A delivery robot's laser scanner stands in an open way through its front shell, and something must roof that way so that spilled drink stays out. Heights count from the tops of two M4 pillars, 52 and 142 mm behind the scanner's axis. The scanner's body is 52 mm across; its window, 54 across, starts 3 mm up and must stay clear. A kerb, 65 mm wide outside and topping out at −2 mm, curves round the scanner and runs straight back. A foam gasket, 3 mm thick and stuck under the roof, bears on the kerb and hugs the scanner's body. At 166 mm behind the axis a wall rises to 30 mm, with a gap of 75 mm in it that also has to be closed. The shell slides off forward for service while the roof stays. It is visible and gets wiped; 2,000 a year.

Two surfaces are needed, a roof over the kerb and a panel in the wall's gap, and one bend in a sheet gives both. I choose 1.9 mm 5052 aluminium, cut by laser, bent once and powder coated because it shows. On the pillars its top lies 1.1 mm below the scanner's window.

The roof is 74 mm wide with a round front end of 37 mm radius about the scanner. It overhangs the kerb by about 4.4 mm all round, so drips fall outside it. The upturned end is equally wide, leaves 0.5 mm each side in the 75 mm gap, and stops level with the wall at 30 mm.

The scanner's hole is 55 mm, because the 54 mm window has to pass when the cover is lifted off. That leaves a ring of 1.5 mm open round the 52 mm body, which the gasket closes from below; without the gasket, drink would run in there. Two 4.5 mm holes take screws from above into the pillars. Nothing ties the cover to the shell, which can slide away under it.

The part in CadQuery (millimetres):

```python
"""Slot cover. It stays on its pillars and roofs the front shell's way past the scanner; what falls on it drips off outside the kerb.
z = 0 is the pillars' tops, and +y points forward; the scanner's axis stands at y = 152. slot_top and deck_z are heights over the floor."""

import cadquery as cq

plate_t = 3.04
sheet_t, sheet_r = 1.9, 1.9  # light sheet
clear = {3: 3.4, 4: 4.5, 5: 5.5, 6: 6.6, 8: 9}  # clearance holes by thread
slot_y = -14
slot_top = 309
deck_z = 215
deck_top = deck_z + plate_t
lidar_y = 152
lidar_d = 52
slot_cover_w = 74
slot_lift = 60
slot_screws = [(0, 10), (0, 100)]

lip_top = slot_top - 1 - deck_top - slot_lift
outer_r = sheet_r + sheet_t

# The section of the bent strip
lip = (
    cq.Workplane("YZ")
    .moveTo(0, 0)
    .lineTo(slot_y + outer_r, 0)
    .tangentArcPoint((-outer_r, outer_r))
    .lineTo(slot_y, lip_top)
    .lineTo(slot_y + sheet_t, lip_top)
    .lineTo(slot_y + sheet_t, outer_r)
    .tangentArcPoint((sheet_r, -sheet_r))
    .lineTo(0, sheet_t)
    .close()
    .extrude(slot_cover_w / 2, both=True)
)

# An outline that runs forward, and round the scanner
cover = (
    cq.Workplane("XY")
    .moveTo(-slot_cover_w / 2, 0)
    .lineTo(slot_cover_w / 2, 0)
    .lineTo(slot_cover_w / 2, lidar_y)
    .threePointArc((0, lidar_y + slot_cover_w / 2), (-slot_cover_w / 2, lidar_y))
    .close()
    .extrude(sheet_t)
    .union(lip)
)

holes = (
    cq.Workplane("XY", origin=(0, 0, -1))
    .pushPoints([(0, lidar_y)])
    .circle((lidar_d + 3) / 2)
    .pushPoints(slot_screws)
    .circle(clear[4] / 2)
    .extrude(sheet_t + 2)
)

result = cover.cut(holes)
```
